- Purpose: let cooling air into a drone's closed body through the left shoulder of its cover, and keep rain out.
- Datum: floor under the body's centre; x right, nose toward -y, z up; mm.
- The cover is 2 thick, with an opening from x -118 to -179 at the rear edge, y -125, tapering forward to x -118 to -140 at y -446.
- The cover's surface rises from about z 632 at the front of the opening to about z 680 at the rear outer corner and z 710 at the rear inner one.
- Air: 6 litres a second, drawn by a fan elsewhere in the body. Keep the speed through the openings near 2 m/s, so that drops are not carried along.
- Under the opening, the space is free down to z 600.
- It must come off with the cover. 100 a year.

Six litres a second at 2 m/s asks for about 3,000 mm² of opening. A hole that size facing up would take in rain, so I make a pocket and put the openings in its walls.

The pocket's floor is at z 630. Fifteen upright slots, 26 × 8 mm, pierce the inner wall, and two slots of 42 × 3 mm the rear wall. Together they give about 3,160 mm². The upright slots begin 8 mm above the floor, so water lying in the pocket meets a sill first. A 60 mm vane across the rear shelters the rear slots from above.

The vane also covers the five rearmost upright slots, but not the ten ahead of it. Left bare, these ten would let slanting rain straight through, and water off the cover's crown would run over the opening's inner edge and down the wall into them. So the inner wall has a ledge over them, from the vane forward to y -298, 20 mm wide and 2 mm thick, with its underside at z 667 and its free edge turned down 12 mm. Its front end is closed down to the floor, or rain from ahead would drive in under it. The turned-down edge runs on 10 mm under the vane, or rain at 35° off plumb would slip in at the corner between them. That shelters the slots from rain up to about 50° off plumb, and lets the running water drip clear of them. The way in under ledge and vane is about 4,250 mm², so the air passes there at only 1.4 m/s.

Slots in two walls, a vane over them and a curved flange would need several slides in a mould. I print the scoop in PA12 powder instead. Walls are 1.5 mm. A 2 mm flange laps 10 mm under the cover all round, for glue.

The part in CadQuery (millimetres):

```python
"""Left scoop."""

import math
import cadquery as cq

POD_ROWS = [(238, 205, 545, 4), (239, 238, 580, 4), (266, 258, 610, 3.8), (335, 288, 634, 3.1), (410, 322, 645, 2.52), (452, 339, 650, 2.4), (482, 339, 650, 2.4),
            (560, 335, 606, 2.35), (612, 308, 524, 2.3), (654, 250, 420, 2.3), (682, 177, 322, 2.4), (706, 146, 250, 2.5), (723, 85, 140, 2.3), (727, 20, 35, 2)]
SKIN = 2
BOND = 0.1
UNDER = SKIN + BOND  # from the cover's outer surface down to the flange: the cover and the glue
INSIDE = UNDER + SKIN
SCOOP = [(118, -446, 8), (140, -440, 20), (163, -372, 200), (177, -257, 400), (179, -125, 8), (118, -125, 8)]
SCOOP_FLOOR, SCOOP_VANE, SCOOP_LAP, SCOOP_WALL = 630, 667, 10, 1.5
INLET, INLET_PITCH, INLET_COUNT, INLET_SILL = (26, 8), 11, 15, 8  # in each scoop's inner wall
LEDGE_Y, LEDGE_W, LEDGE_T, LEDGE_LIP = (-298, -175), 20, 2, 12  # over the inlets ahead of the vane; it runs on 10 under the vane


def outline(corners, z):
    """A closed outline at height z from corners (x, y, radius)."""
    points = [cq.Vector(x, y, 0) for x, y, _ in corners]
    sketch = cq.Workplane("XY", origin=(0, 0, z))
    for i, (corner, (_, _, radius)) in enumerate(zip(points, corners)):
        back = (points[i - 1] - corner).normalized()
        on = (points[(i + 1) % len(points)] - corner).normalized()
        half = back.getAngle(on) / 2
        setback = radius / math.tan(half)
        start, end = corner + back * setback, corner + on * setback
        middle = corner + (back + on).normalized() * (radius / math.sin(half) - radius)
        sketch = sketch.lineTo(start.x, start.y) if i else sketch.moveTo(start.x, start.y)
        sketch = sketch.threePointArc((middle.x, middle.y), (end.x, end.y))
    return sketch.close()


def room(x, y, z):
    return cq.Workplane("XY", origin=(x[0], y[0], z[0])).box(x[1] - x[0], y[1] - y[0], z[1] - z[0], centered=False)


def pod_ring(z, half_x, half_y, fullness, count=32):
    """Points round one level of the pod, from the tail."""
    ways = [(-math.sin(2 * math.pi * k / count), math.cos(2 * math.pi * k / count)) for k in range(count)]
    reach = [(abs(a) ** fullness + abs(b) ** fullness) ** (-1 / fullness) for a, b in ways]
    return [cq.Vector(half_x * r * a, half_y * r * b, z) for (a, b), r in zip(ways, reach)]


def pod(inset):
    """The pod as one smooth solid, its surface set in by the same amount everywhere."""
    rows = POD_ROWS
    for _ in range(2):  # round the corners between the rows
        cut = [tuple(u + (v - u) * t for u, v in zip(a, b)) for a, b in zip(rows, rows[1:]) for t in (0.25, 0.75)]
        rows = [rows[0], *cut[1:-1], rows[-1]]
    rings, levels = [pod_ring(*row) for row in rows], []
    for i, ring in enumerate(rings):
        points = []
        for k, point in enumerate(ring):
            out = cq.Vector(0, 0, 1 if i else -1)
            if 0 < i < len(rings) - 1:
                up = (rings[i + 1][k] - point).normalized() + (point - rings[i - 1][k]).normalized()
                out = (ring[(k + 1) % len(ring)] - ring[k - 1]).cross(up).normalized()
            points.append(point - out * inset)
        spline = cq.Edge.makeSpline(points, periodic=True, parameters=list(range(len(ring) + 1)))
        levels.append(cq.Wire.assembleEdges([spline]))
    return cq.Workplane(obj=cq.Solid.makeLoft(levels))


def make_right_scoop():
    """The air inlet in the cover's shoulder: a pocket with a vane and a ledge against rain, and slots over a sill that holds back standing water; 3,150 mm2."""
    back, (inner, outer) = SCOOP[-1][1], (SCOOP[-1][0], SCOOP[-2][0])
    bottom = SCOOP_FLOOR - SCOOP_WALL

    flange = pod(UNDER).cut(pod(INSIDE)).intersect(outline(SCOOP, 560).offset2D(SCOOP_LAP).extrude(800 - 560))
    pocket = pod(UNDER + 0.7).intersect(outline(SCOOP, bottom).offset2D(SCOOP_WALL).extrude(800 - bottom))
    scoop = flange.union(pocket).cut(outline(SCOOP, SCOOP_FLOOR).extrude(800 - SCOOP_FLOOR))

    edge, top = inner + LEDGE_W, SCOOP_VANE + LEDGE_T
    scoop = (
        scoop
        .union(room((inner - 0.5, outer - 0.5), (back - 60, back + 0.5), (SCOOP_VANE, SCOOP_VANE + 3)))
        .union(room((inner - 0.5, edge), LEDGE_Y, (SCOOP_VANE, top)))
        .union(room((edge - LEDGE_T, edge), LEDGE_Y, (SCOOP_VANE - LEDGE_LIP, top)))  # water drips from this edge
        .union(room((inner - 0.5, edge), (LEDGE_Y[0], LEDGE_Y[0] + LEDGE_T), (SCOOP_FLOOR - 0.5, top)))  # shuts the front end
    )

    back_slots = (
        cq.Workplane("XZ", origin=(0, back, 0))
        .pushPoints([((inner + outer) / 2, SCOOP_VANE - drop) for drop in (3, 9)])
        .slot2D(42, 3)
        .extrude(5, both=True)
    )
    inlets = (
        cq.Workplane("YZ", origin=(inner, 0, 0))
        .pushPoints([(back - INLET_PITCH * (k + 1), SCOOP_FLOOR + INLET_SILL + INLET[0] / 2) for k in range(INLET_COUNT)])
        .slot2D(*INLET, 90)
        .extrude(SCOOP_WALL + 0.5, both=True)
    )
    return scoop.cut(back_slots).cut(inlets)


result = make_right_scoop().mirror("YZ")
```
